The moving part of an arcade button slides 3 mm in a fixed housing and works a switch; 36,000 are needed a year. Heights are in mm from the face of the panel: the housing's bore is 25.4 across at its rim, at +3.4, and 25.0 at its floor, which lies from -16 to -17.8 and has two opposite slots, 6.8 wide, at the bore's wall. A quarter turn from the slots, two housing prongs 6 wide stand between -16 and -3.5 and must be free to bend inward 0.8, even with the button pressed. The switch's 4 mm stem waits at -1 and pushes up with 0.7 N, and a fist may land with 100 N.

The fist must not reach the switch, so the skirt ends in four feet at -13 mm, which land on the floor after 3 mm. They have about 50 mm² between them: 100 / 50 = 2 MPa.

Upward, two tongues 6 mm wide run through the slots and hook 0.7 mm under the floor. Snapping in bends them over 13.8 mm: 1.5 x 1.3 x 0.7 / 13.8² = 0.7 % strain, easy for polycarbonate. The hooks stand outside the cap's diameter and the skirt widens downward, so the mould needs no side action for them.

The cap is 24.1 mm across, domed by 0.8 mm and 2.2 mm thick at the middle. Pressed home, its edge sits 0.2 mm below the housing's rim. Crossed ribs under it reach down to the stem.

Notches 8.4 mm wide, up to +2 mm, give the prongs room to bend in at any point of the stroke.

The part in FreeCAD (millimetres):

```python
"""Plunger."""

from math import radians, sqrt, tan

import FreeCAD as App
import Part
from FreeCAD import Vector

FACE_BUTTON = 30
RIM_H = 3.4
BUTTON_WALL = 2.3
CAP_Z, CAP_DOME, CAP_T, CAP_GAP = 6.2, 0.8, 2.2, 0.65
STROKE = 3
FLOOR_Z = -16
FLOOR_T = 1.8
PRONG_W = 6
SLIT = 1.2
BARB = 0.7
RELIEF_TOP = 2  # the plunger is notched this high, so that the prongs can bend in while it is pressed
TONGUE_W, TONGUE_ROOT, SKIRT_T = 6, -4, 1.3
STEM_D = 4
STEM_TOP = -1
BASE_Z = FLOOR_Z - FLOOR_T
DRAFT, SKIRT_DRAFT = 0.6, 0.8
SLOPE = tan(radians(DRAFT))


def bore_radius(hole, z):
    return hole / 2 - BUTTON_WALL - (RIM_H - z) * SLOPE


def skirt_radius(hole, z):
    return hole / 2 - BUTTON_WALL - CAP_GAP + (CAP_Z - z) * tan(radians(SKIRT_DRAFT))


def rims(shape, z):
    return [e for e in shape.Edges if len(e.Vertexes) == 1 and abs(e.Vertexes[0].Z - z) < 0.1]


hole = FACE_BUTTON

cap, hook, tip = skirt_radius(hole, CAP_Z), skirt_radius(hole, BASE_Z), BASE_Z - 2.5
skirt_z, barb, under = FLOOR_Z + STROKE, bore_radius(hole, BASE_Z) + BARB, CAP_Z + CAP_DOME - CAP_T
side = TONGUE_W / 2
dome_r = (cap**2 + CAP_DOME**2) / (2 * CAP_DOME)
dome_mid = Vector(cap / 2, 0, CAP_Z + CAP_DOME - dome_r + sqrt(dome_r**2 - (cap / 2) ** 2))

dome = Part.Arc(Vector(0, 0, CAP_Z + CAP_DOME), dome_mid, Vector(cap, 0, CAP_Z)).toShape()
outline = Part.makePolygon([
    Vector(cap, 0, CAP_Z),
    Vector(hook, 0, BASE_Z),
    Vector(barb, 0, BASE_Z),
    Vector(barb, 0, BASE_Z - 0.5),
    Vector(hook - 0.4, 0, tip),
    Vector(hook - SKIRT_T, 0, tip),
    Vector(cap - SKIRT_T, 0, under),
    Vector(0, 0, under),
    Vector(0, 0, CAP_Z + CAP_DOME),
])
profile = Part.Face(Part.Wire([dome] + outline.Edges))
plunger = profile.revolve(Vector(0, 0, 0), Vector(0, 0, 1), 360)
# the rims are the circles centred on the axis
plunger = plunger.makeFillet(1.2, rims(plunger, CAP_Z))
plunger = plunger.makeFillet(0.6, rims(plunger, under))

# leaves two hooked tongues, and four feet that end the stroke
points = [(side - 0.1, tip), (hole, tip), (hole, skirt_z), (side + SLIT + 0.2, skirt_z),
          (side + SLIT + 0.1, TONGUE_ROOT), (side + 0.1, TONGUE_ROOT)]
wire = Part.makePolygon([Vector(x, -hole, z) for x, z in points + points[:1]])
gap = Part.Face(wire).extrude(Vector(0, 2 * hole, 0))
plunger = plunger.cut(gap).cut(gap.mirror(Vector(0, 0, 0), Vector(1, 0, 0)))

# room for the housing's prongs to bend in
relief = PRONG_W / 2 + SLIT
relief_top = relief - (RELIEF_TOP - skirt_z) / tan(radians(89))
points = [(-relief, skirt_z), (relief, skirt_z), (relief_top, RELIEF_TOP), (-relief_top, RELIEF_TOP)]
wire = Part.makePolygon([Vector(-hole, y, z) for y, z in points + points[:1]])
plunger = plunger.cut(Part.Face(wire).extrude(Vector(2 * hole, 0, 0)))

# crossed ribs bear on the switch's stem
length, width = (STEM_D + 3) / 2, SKIRT_T / 2
narrowing = (under - STEM_TOP) * SLOPE
rib = Part.makeWedge(
    -length + narrowing, STEM_TOP, -width + narrowing, -width, -length,
    length - narrowing, under, width - narrowing, width, length,
)
rib.rotate(Vector(0, 0, 0), Vector(1, 0, 0), 90)
crossed = rib.copy()
crossed.rotate(Vector(0, 0, 0), Vector(0, 0, 1), 90)
ribs = rib.fuse(crossed)

result = plunger.fuse(ribs).removeSplitter()
Part.show(result)
```
